Lid for a multi-spindle drill head's greased gear chamber. Origin: the corner spindle; grid G = 32 mm.

- Housing: x -36 to 286, y -36 to 254. M6 threads at (-24,242), (40,242), (274,242), (278,24), (30,28), (158,28), (16,-27), (144,-27), (278,-27). Pins, 8 diameter, 10 proud, at (250,-15) and (8,220).
- Sixteen turning hollow shafts need air inlets, M12 x 1, thread 12 long, exactly above them: G(0..6,0), G(0,1..5), G(4,3), G(4,4), G(4,7), G(8,5).
- Grease nipple M6 at G(4,1).
- Motor, 11.5 kg, at G(6,5): pilot 40, M6 screws at ±46, reaching 10 deep. Its gear meshes with the train.
- Valve unit: M6 at (167,62) and (263,62), 10 deep.
- A counterbalance rod, M10, pulls up at (97,-73) with 340 N.

200 a year.

Sixteen seals and the motor gear's two meshes depend on where this lid sits, so location comes first. One pin enters an 8.02 hole and places the lid. The other stands in a slot, 8.05 wide and 10 long, that points at the first, so it stops turning without fighting small errors in pin distance.

The lid is milled from 6061, so the motor's 40 bore, the inlets and the pin holes keep their places to each other. It is 12 thick, which gives the inlets their full thread and the motor's screws their 10 mm. Nine 6.6 holes take the housing's screws. It is anodised.

The counterbalance pulls outside the housing, so an ear 36 wide runs out to it. At its root the stress is 340 x 37 / 864 = 15 MPa. The corners there are rounded by 10, and an 11 hole takes the rod's screw from below.

CAD program (OpenSCAD, mm):

```openscad
// Drill lid.
// Closes the gear chamber, holds an air inlet over each cartridge's hollow shaft, and has an ear for the counterbalance.

$fn = 96;
eps = 0.01;

CLEAR_6 = 6.6;
CLEAR_10 = 11;
LEAD_IN = 0.5;

DRILL_Y = 280;
BALANCE_AT = [233, 95, 229];
SLIDE_AT = [80, 285];
BLOCK_AT = [56, -112, -230];
GRID = 32;
VERTICALS = concat([for (i = [0:6]) [i, 0]], [for (j = [1:5]) [0, j]]);
HORIZONTALS = [[4, 3], [4, 4], [8, 5]];
SAW_NODE = [4, 7];
MOTOR_NODE = [6, 5];
MOTOR_BORE = 40;
AIR_INLET_THREAD = 12;
GREASE_NODE = [4, 1];
CARTRIDGES = concat(VERTICALS, HORIZONTALS, [SAW_NODE]);
BLOCK_X = [-36, 286];
BLOCK_Y = [-36, 254];
LID_THICK = 12;
LID_SCREWS = [[-24, 242], [40, 242], [274, 242], [278, 24], [30, 28], [158, 28], [16, -27], [144, -27], [278, -27]];
LID_DOWELS = [[250, -15], [8, 220]];
DOWEL = 8;
DOWEL_SLIP = DOWEL + 0.02;
DOWEL_SLOT = [DOWEL + 2, DOWEL + 0.05];  // long, wide: the first dowel places the lid, and the second, in a slot that points at it, keeps it from turning
DRILL_MOTOR_SCREWS = [for (u = [-46, 46], v = [-46, 46]) [u, v]];
ISLAND_AT = [215, 62];
ISLAND_SCREWS = [[-48, 0], [48, 0]];

BALANCE_ON_LID = [BALANCE_AT[0] - SLIDE_AT[0] - BLOCK_AT[0], BALANCE_AT[1] - DRILL_Y - BLOCK_AT[1]];
EAR = 18;  // from the counterbalance's hole to the ear's sides and end
EAR_ROUND = 10;

function nodes(grid_places) = [for (p = grid_places) p * GRID];
function moved(points, at) = [for (p = points) p + at];

module holes(d, points) {
    for (p = points) translate(p) circle(d = d);
}

// The chamfer at the mouth of a bore.
module lead_in(d, at) {
    translate([at[0], at[1], LID_THICK - LEAD_IN - eps])
        cylinder(r1 = d / 2 - eps, r2 = d / 2 + LEAD_IN + eps, h = LEAD_IN + 2 * eps);
}

module slot(long, wide) {
    hull()
        for (side = [-1, 1])
            translate([side * (long - wide) / 2, 0]) circle(d = wide);
}

module outline() {
    // rounds the inner corners at the root of the ear
    offset(r = -EAR_ROUND) offset(delta = EAR_ROUND) union() {
        translate([BLOCK_X[0], BLOCK_Y[0]])
            square([BLOCK_X[1] - BLOCK_X[0], BLOCK_Y[1] - BLOCK_Y[0]]);
        // the ear, which runs on into the plate
        translate(BALANCE_ON_LID - [EAR, EAR])
            offset(r = EAR_ROUND) offset(delta = -EAR_ROUND)
                square([2 * EAR, BLOCK_Y[0] - BALANCE_ON_LID[1] + EAR + 2 * EAR_ROUND]);
    }
}

module drill_lid() {
    motor = MOTOR_NODE * GRID;
    between = LID_DOWELS[1] - LID_DOWELS[0];
    difference() {
        linear_extrude(LID_THICK) difference() {
            outline();
            holes(MOTOR_BORE, [motor]);
            holes(CLEAR_10, [BALANCE_ON_LID]);
            holes(AIR_INLET_THREAD, nodes(CARTRIDGES));
            holes(6, nodes([GREASE_NODE]));
            holes(CLEAR_6, LID_SCREWS);
            holes(DOWEL_SLIP, [LID_DOWELS[0]]);
            translate(LID_DOWELS[1])
                rotate(atan2(between[1], between[0]))
                    slot(DOWEL_SLOT[0], DOWEL_SLOT[1]);
            holes(6, moved(DRILL_MOTOR_SCREWS, motor));
            holes(6, moved(ISLAND_SCREWS, ISLAND_AT));
        }
        lead_in(MOTOR_BORE, motor);
    }
}

drill_lid();
```
